- Purpose: close the gear case of a robot's sprung wheel arm, carry the arm's outer pivot and limit its swing to 24 degrees.
- Datum: the case's mouth, z outward; x from pivot to wheel axle.
- Case: rounded ends of 13.3 mm inner radius at x = 0 and 18.3 mm at x = 53.6; pilot holes for 2.2 mm screws at (19, ±14.6) and (74.6, 0).
- Two loose 2 mm gear pins at x = 14 and 32 stand 2.7 mm out of the mouth. The gear on the second ends 0.2 mm below it.
- The acetal output shaft, 8 mm, at x = 53.6, stands out by 2 mm and turns at 81 rpm.
- A fixed wall lies at z = 4.4 to 6.4. It has an 8.2 mm bore at the pivot, and a slot from x = 17.6 to 26.4. With the wheel up, the slot reaches 3 mm above the pivot-axle line and 12.4 mm below it.
- Worst load: 62 N upward at the axle.
- 60,000 a year, for left and right arms alike.

Everything that touches this cover lies on one line or in pairs about it, so one symmetrical part serves both arms. It is a 2 mm plate, injection moulded in PA6, which also makes a plain bearing for the acetal shaft: an 8.2 mm hole with a chamfer.

An 8 mm trunnion enters the wall's bore. A 6 mm pin at x = 23 runs in the slot; it can move 9.4 mm, which is 24 degrees. The pin takes 62 × 53.6 / 23 = 144 N. With 3.4 mm of lever that makes about 24 MPa at its root, which PA6 bears for a short press. Both are cored from inside to avoid thick sections.

The gear pins end in blind seats 3 mm deep, so they need no clips. Tapered arcs reach 4 mm into the case's ends and centre the cover before the pins meet their seats. A groove 0.6 mm deep round the second seat keeps the gear's gate mark from rubbing.

The part in build123d (millimetres):

```python
"""Gear cover. The case's mouth, z = 0 in the brief, lies at z = 12.5 here."""

import math
from functools import cache
from build123d import *

DRAFT = 0.6
WALL = 2
SMALL_BOSS = 4.8
SMALL_CLEAR = 2.4
LEAD_IN = 0.3
FINE = 0.5
COARSE = 0.8
PINION_TEETH, FIRST_TEETH, SECOND_TEETH, OUTPUT_TEETH = 12, 44, 60, 42  # 64.2 : 1
STAGE = FINE * (PINION_TEETH + FIRST_TEETH) / 2
SECOND_AT = STAGE + FINE * (PINION_TEETH + SECOND_TEETH) / 2
ARM = SECOND_AT + COARSE * (PINION_TEETH + OUTPUT_TEETH) / 2
ARM_Y = 119.5
CASE_DEPTH = 12.5
NOSE_R = 15.2
TAIL_R = 20.2
CASE_SCREWS = [(19, -14.6), (19, 14.6), (ARM + 21, 0)]
TRUNNION_D = 8
STOP_AT = 23
STOP_D = 6
PIN_SEAT = 2.05
GEAR_HUB = 8.4
GATE_ROOM = 0.6
WELL = (-72, 38, 98.8, 136.4)


def polar(radius, degrees):
    return radius * math.cos(math.radians(degrees)), radius * math.sin(math.radians(degrees))


def rect(x0, x1, y0, y1, r=0):
    with BuildSketch() as sketch:
        with Locations(((x0 + x1) / 2, (y0 + y1) / 2)):
            if r:
                RectangleRounded(abs(x1 - x0), abs(y1 - y0), r)
            else:
                Rectangle(abs(x1 - x0), abs(y1 - y0))
    return sketch.sketch


def discs(d, *centres):
    with BuildSketch() as sketch:
        with Locations(*[centre[:2] for centre in centres or [(0, 0)]]):
            Circle(d / 2)
    return sketch.sketch


def oval(r0, length, r1):
    """Two circles on the x axis and their tangents."""
    angle = math.degrees(math.acos((r0 - r1) / length))
    (x0, y0), (x1, y1) = polar(r0, angle), polar(r1, angle)
    with BuildSketch() as sketch:
        with BuildLine():
            Line((x0, y0), (length + x1, y1))
            ThreePointArc((length + x1, y1), (length + r1, 0), (length + x1, -y1))
            Line((length + x1, -y1), (x0, -y0))
            ThreePointArc((x0, -y0), (-r0, 0), (x0, y0))
        make_face()
    return sketch.sketch


def merged(*sketches, less=()):
    with BuildSketch() as sketch:
        add(list(sketches))
        if less:
            add(list(less), mode=Mode.SUBTRACT)
    return sketch.sketch


def drafted(sketch, z0, z1, taper=DRAFT, on=Location()):
    """The sketch at z0, extruded to z1. It narrows on its way by taper, or widens if that is negative."""
    neutral, solids = Plane((0, 0, z0), z_dir=(0, 0, z1 - z0)), []
    for face in sketch.faces():
        solid = Solid.extrude(Pos(0, 0, z0) * face, (0, 0, z1 - z0))
        if taper:
            solid = solid.draft([wall for wall in solid.faces() if abs(wall.normal_at().Z) < 0.5], neutral, taper)
        solids.append(on * solid)
    return solids


def pad(sketch, z0, z1, taper=DRAFT, on=Location()):
    add(drafted(sketch, z0, z1, taper, on))


def pocket(sketch, z0, z1, taper=DRAFT, on=Location()):
    add(drafted(sketch, z0, z1, taper, on), mode=Mode.SUBTRACT)


def lead_in(d, mouth, toward, *centres, size=LEAD_IN, on=Location()):
    """A chamfer at the mouth of round holes."""
    pocket(discs(d + 2 * size, *centres), mouth, mouth + math.copysign(size + 0.1, toward - mouth), 45, on)


def gate_groove(centre, face):
    """In a cover, round the thrust face of a gear."""
    pocket(merged(discs(GEAR_HUB + 1, centre), less=[discs(4.8, centre)]), face, face + GATE_ROOM, 3)


def spigots(plan, inset, between, face, depth):
    """Tapered arcs on a cover, which enter the ends of its case before the pins meet their seats."""
    pad(merged(plan(inset), less=[plan(inset + 1.6), rect(*between, -30, 30)]), face, face - depth, 2.5)


def case_plan(inset):
    return oval(NOSE_R - inset, ARM, TAIL_R - inset)


@cache
def make_gear_cover():
    outer, wall, pins = CASE_DEPTH + WALL, WELL[3] - ARM_Y, [(STAGE, 0), (SECOND_AT, 0)]
    with BuildPart() as part:
        pad(merged(case_plan(-0.13), discs(SMALL_BOSS + 0.66, *CASE_SCREWS)), CASE_DEPTH, outer, 2)
        pad(discs(5, *pins), outer, outer + 1.9, 0)
        pad(discs(11.5), outer, wall - 0.4, 0)
        pad(discs(TRUNNION_D), wall - 0.4, wall + 2.5, 0)
        pad(discs(STOP_D, (STOP_AT, 0)), wall + 2.1, outer, -DRAFT)
        pocket(merged(discs(4.6), discs(STOP_D - 3.6, (STOP_AT, 0))), CASE_DEPTH, wall + 0.8)
        pocket(discs(PIN_SEAT, *pins), CASE_DEPTH, outer + 1, 0)
        pocket(merged(discs(8.2, (ARM, 0)), discs(SMALL_CLEAR, *CASE_SCREWS)), CASE_DEPTH, outer, 0)
        lead_in(PIN_SEAT, CASE_DEPTH, outer, *pins, size=0.5)
        lead_in(8.2, CASE_DEPTH, outer, (ARM, 0))
        gate_groove(pins[1], CASE_DEPTH)
        spigots(case_plan, WALL, (-5, ARM + 7), CASE_DEPTH, 4)
    return part.part


result = make_gear_cover()
```
